- Holds the upper edge of a robot's front base cover to the column behind it.
- Datum: centreline, on the plane of the column tubes' front faces, at the rail's mid height; x left, y back, z up (mm).
- Column: two steel tubes, 25 wide, at x ±90. Parts are placed on them by 4 mm pins at z 0, welded, and coated with the column.
- Cover: two brackets inside it, each with an M4 thread at about x ±205, y -38, z 0. The brackets' seats face backward, and their outer ends lie 3 degrees further forward.
- The formed cover varies and must be adjustable by 1.5 each way.
- The cover's inside wall is at about x ±217.
- A visitor may push the cover with 50 N at one bracket.
- Volume: 300 a year.

The rail has to reach 38 mm forward and 102.5 mm out from tubes that it is welded to. A single strip of S235, 4 x 20 mm, does both: laser-cut flat, then cranked at both ends.

Its middle lies flat on the tubes, with 4 mm holes for the placing pins. Outside the tubes it runs forward at 45 degrees. Each end is then bent to the 3 degrees of the bracket's seat, so that the cover isn't twisted when the screw is tightened.

With 50 N on one bracket, the strip bends from the tube's outer edge: 50 x 102.5 / 53 = 96 MPa, well under the steel's 235.

The end holes are 7 mm for an M4 screw with a washer, which gives 1.5 mm of adjustment each way. The rail ends 8 mm beyond the hole, clear of the cover's wall.

The part in CadQuery (millimetres):

```python
"""Base rail. Cranked forward from the tubes to the base's seam. Drawn about the robot's origin: the brief's datum is at y 3, z 300."""

import math
import cadquery as cq

SIDES = (1, -1)  # the robot's left and right
FLOAT_HOLE = 7
TUBE_X = 90
RAIL_T = 3
BASE_RAIL_Z, BASE_RAIL_T, BASE_RAIL_H, BASE_RAIL_FOOT, BASE_RAIL_SWEEP, RAIL_END = 300, 4, 20, 50, 3, 8
BASE_RAIL_BOSS = (205.016, -35.3995, 300.31)  # the middle of the bracket's boss, on the rail's front face
JIG_PIN_D = 4

t = BASE_RAIL_T
sweep = math.radians(BASE_RAIL_SWEEP)
boss_x, boss_y, boss_z = BASE_RAIL_BOSS
knee, end = (
    (
        boss_x + t / 2 * math.sin(sweep) + reach * math.cos(sweep),
        boss_y + t / 2 * math.cos(sweep) - reach * math.sin(sweep),
    )
    for reach in (-BASE_RAIL_FOOT, RAIL_END)
)
middle = RAIL_T - t / 2
half = [(knee[0] + knee[1] - middle, middle), knee, end]
angles = [0, -45, -BASE_RAIL_SWEEP, -BASE_RAIL_SWEEP]  # of the middle line, before and after each point of half


def flank(offset):
    """The middle line of one half, moved sideways by offset, with mitred corners."""
    points = []
    for (x, y), a, b in zip(half, angles, angles[1:]):
        way = math.radians((a + b) / 2)
        reach = offset / math.cos(math.radians((b - a) / 2))
        points.append((x - reach * math.sin(way), y + reach * math.cos(way)))
    return points


def bends(body, corners, radius):
    """Rounds the upright edges at those corners, on both halves."""
    return (
        body.edges("|Z")
        .filter(lambda e: any(math.dist((abs(e.Center().x), e.Center().y), c) < 0.01 for c in corners))
        .fillet(radius)
    )


back, front = flank(t / 2), flank(-t / 2)
right = back + front[::-1]
outline = right + [(-x, y) for x, y in right[::-1]]

# Sheet of thickness t, bent to an inner radius of t
part = (
    cq.Workplane("XY", origin=(0, 0, BASE_RAIL_Z - BASE_RAIL_H / 2))
    .polyline(outline)
    .close()
    .extrude(BASE_RAIL_H)
)
part = bends(part, [front[0], back[1]], t)
part = bends(part, [back[0], front[1]], 2 * t)

part = part.cut(
    cq.Workplane("XZ", origin=(0, 0, BASE_RAIL_Z))
    .pushPoints([(side * TUBE_X, 0) for side in SIDES])
    .circle(JIG_PIN_D / 2)
    .extrude(2 * t, both=True)
)
for side in SIDES:
    boss = cq.Plane(
        origin=(side * boss_x, boss_y, boss_z),
        xDir=(0, 0, 1),
        normal=(-side * math.sin(sweep), -math.cos(sweep), 0),
    )
    part = part.cut(cq.Workplane(boss).circle(FLOAT_HOLE / 2).extrude(2 * t, both=True))

result = part
```
